This part carries the air filter of a blower's engine and leads the clean air to the intake hose. Dust that gets past the filter ruins the engine.

Datum: x from the machine's midline to the right, y forward from the fan casing's seam, z above the floor.
- Filter: a panel, 151 x 71 mm, centred on (0, 7), its rim resting at z 432, with a lip below.
- Supports, all for 4.8 mm tapping screws: bosses with their tops at z 412, at (±40, −33.5), and one facing forward at y 36.5, x 0, z 390.5.
- The filter's cover is held by two M5 hand screws at (±87, 18); its underside there is at z 455.5.
- Intake hose: 29 mm bore, arriving from the left, centred on y 5, z 413, its end at x −107. It carries 4.5 l/s.
- Crankcase breather hose: 4 mm bore, from the left, at y −17, z 413. It must end in clean air.

30,000 a year, beside a warm engine.

A tray in injection-moulded PP, with 2.5 mm walls, does all of this in one piece. It is 146 x 66 mm and 35 mm deep, with a 3 mm flange that matches the filter's 151 x 71 mm.

Any screw hole inside the tray could let dust past the filter. Two cups behind the tray and a tab under its front therefore take the three screws, all outside the clean air.

The hose is pushed over a 30 mm spigot, so its rubber is stretched by 1 mm before it is clamped. The spigot's bore, about 25 mm, keeps the air near 9 m/s. Beside it a 5 mm nipple with a 3 mm bore takes the breather hose. Both point left, so one slide forms them; a second forms the tab.

Ears with a rib beneath carry two posts up to z 455.5. Each has a hole for a threaded M5 insert, as PP threads would wear out with every filter change.

The model, in FreeCAD:

```python
"""Cleaner base."""

import math
import FreeCAD as App
import Part
from FreeCAD import Vector

WALL = 2.5
CLEAR = 5.4
NIPPLE_D = 5
NIPPLE_L = 13
KNOBS = [(-87, 18), (87, 18)]
KNOB_Z = 458
TRAY = (-73, -26, 73, 40)
TRAY_R = 10
TRAY_Z = 397
FILTER_Z = 432
TRAY_SCREWS = [(-40, -33.5), (40, -33.5)]
TRAY_SEAT = 412
TAB_Y, TAB_Z = 36.5, 390.5  # the third screw, in the front casing
SPIGOT, SPIGOT_D, HOSE_X, HOSE_HALF, HOSE_CUFF = (5, 413), 30, -140, 15, 33
NIPPLE_X, NIPPLE = TRAY[0], (-17, SPIGOT[1])  # the breather hose ends in the clean air


def tray(z, inset=0):
    """The tray's outline at height z, drawn in by inset."""
    x0, y0, x1, y1 = TRAY
    corners = [
        (x1 - TRAY_R, y1 - TRAY_R, 0),
        (x0 + TRAY_R, y1 - TRAY_R, 90),
        (x0 + TRAY_R, y0 + TRAY_R, 180),
        (x1 - TRAY_R, y0 + TRAY_R, 270),
    ]
    arcs = [
        Part.makeCircle(TRAY_R - inset, Vector(cx, cy, z), Vector(0, 0, 1), a, a + 90)
        for cx, cy, a in corners
    ]
    edges = []
    for arc, following in zip(arcs, arcs[1:] + arcs[:1]):
        edges.append(arc)
        edges.append(Part.makeLine(arc.Vertexes[-1].Point, following.Vertexes[0].Point))
    return Part.Wire(edges)


def tub(floor, inset, radius):
    """A drafted block from FILTER_Z down to floor, rounded around its floor."""
    drawn = (FILTER_Z - floor) * math.tan(math.radians(1.5))
    solid = Part.makeLoft([tray(floor, inset + drawn), tray(FILTER_Z, inset)], True, True)
    rim = [e for e in solid.Edges if e.BoundBox.ZMax < floor + 0.1]
    return solid.makeFillet(radius, rim)


def pin(d, z0, z1, spots, draft=1, plane="XY"):
    """Bosses or holes of diameter d at z0, that narrow by their draft toward z1."""
    high = abs(z1 - z0)
    end = d / 2 - high * math.tan(math.radians(draft))
    solids = []
    for u, v in spots:
        if plane == "YZ":
            start, way = Vector(z0, u, v), Vector(z1 - z0, 0, 0)
        else:
            start, way = Vector(u, v, z0), Vector(0, 0, z1 - z0)
        if draft:
            solids.append(Part.makeCone(d / 2, end, high, start, way))
        else:
            solids.append(Part.makeCylinder(d / 2, high, start, way))
    return solids


def rectangle(x, y0, y1, z):
    """A rectangle at height z, from -x to x and from y0 to y1."""
    return Part.makePolygon([
        Vector(-x, y0, z), Vector(x, y0, z), Vector(x, y1, z), Vector(-x, y1, z),
        Vector(-x, y0, z),
    ])


base = tub(TRAY_Z, 0, 4)
base = base.fuse(Part.Face(tray(FILTER_Z - 3, -2.5)).extrude(Vector(0, 0, 3)))

# ears for the knobs
(x, y), under = KNOBS[1], FILTER_Z - 3
ears = Part.makeBox(2 * (x + 8), 19, FILTER_Z - under, Vector(-x - 8, y + 2.5 - 9.5, under))
ears = ears.makeFillet(6, [e for e in ears.Edges if e.BoundBox.ZLength > 1])
gussets = Part.Face(Part.makePolygon([
    Vector(70, 0, under - 15), Vector(x + 5, 0, under), Vector(x + 5, 0, FILTER_Z),
    Vector(-x - 5, 0, FILTER_Z), Vector(-x - 5, 0, under), Vector(-70, 0, under - 15),
    Vector(70, 0, under - 15),
])).extrude(Vector(0, 40, 0))
drawn = 15 * math.tan(math.radians(1))
ribs = Part.makeLoft([
    rectangle(x + 4 - drawn, y + 4.6 + drawn, y + 7.2 - drawn, under - 14),
    rectangle(x + 4, y + 4.6, y + 7.2, under + 1),
], True, True).common(gussets)
base = base.fuse(ears).fuse(ribs)
base = base.fuse(pin(12, FILTER_Z, KNOB_Z - WALL, KNOBS))

base = base.fuse(pin(SPIGOT_D + 0.8, -68, HOSE_X + HOSE_CUFF + 1, [SPIGOT], 0.5, "YZ"))
base = base.fuse(pin(SPIGOT_D, -100, HOSE_X + HOSE_HALF + 4, [SPIGOT], 0, "YZ"))
base = base.fuse(pin(NIPPLE_D + 0.3, NIPPLE_X + 5, NIPPLE_X - NIPPLE_L, [NIPPLE], 0.5, "YZ"))

# two cups and a tab take the screws, outside the clean air
base = base.fuse(pin(17, FILTER_Z, TRAY_SEAT, TRAY_SCREWS))
tab = Part.Face(Part.makePolygon([
    Vector(7, TAB_Y, TAB_Z - 7), Vector(10, TAB_Y, TRAY_Z + 6),
    Vector(-10, TAB_Y, TRAY_Z + 6), Vector(-7, TAB_Y, TAB_Z - 7),
    Vector(7, TAB_Y, TAB_Z - 7),
])).extrude(Vector(0, WALL, 0))
tab = tab.makeFillet(5, [
    e for e in tab.Edges
    if e.BoundBox.ZMax < TAB_Z - 6.9 and e.BoundBox.YLength > 1
])
base = base.fuse(tab)

cavity = tub(TRAY_Z + WALL, WALL, 1.5)
base = base.cut(cavity)
base = base.cut(Part.makeCylinder(CLEAR / 2, 5, Vector(0, TAB_Y - 1, TAB_Z), Vector(0, 1, 0)))
base = base.cut(pin(11, FILTER_Z, TRAY_SEAT + WALL, TRAY_SCREWS))
base = base.cut(pin(CLEAR, TRAY_SEAT, TRAY_SEAT + 3, TRAY_SCREWS, 0))
base = base.cut(pin(SPIGOT_D - 4.5, HOSE_X + HOSE_HALF + 4, -66, [SPIGOT], 0.5, "YZ"))
base = base.cut(pin(NIPPLE_D - 2, NIPPLE_X - NIPPLE_L, -66, [NIPPLE], 0.5, "YZ"))
base = base.cut(pin(6, KNOB_Z - WALL, KNOB_Z - 11, KNOBS, 0))
base = base.cut(pin(5.8, KNOB_Z - 10, FILTER_Z, KNOBS, 0.5))

result = base.removeSplitter()
Part.show(result)
```
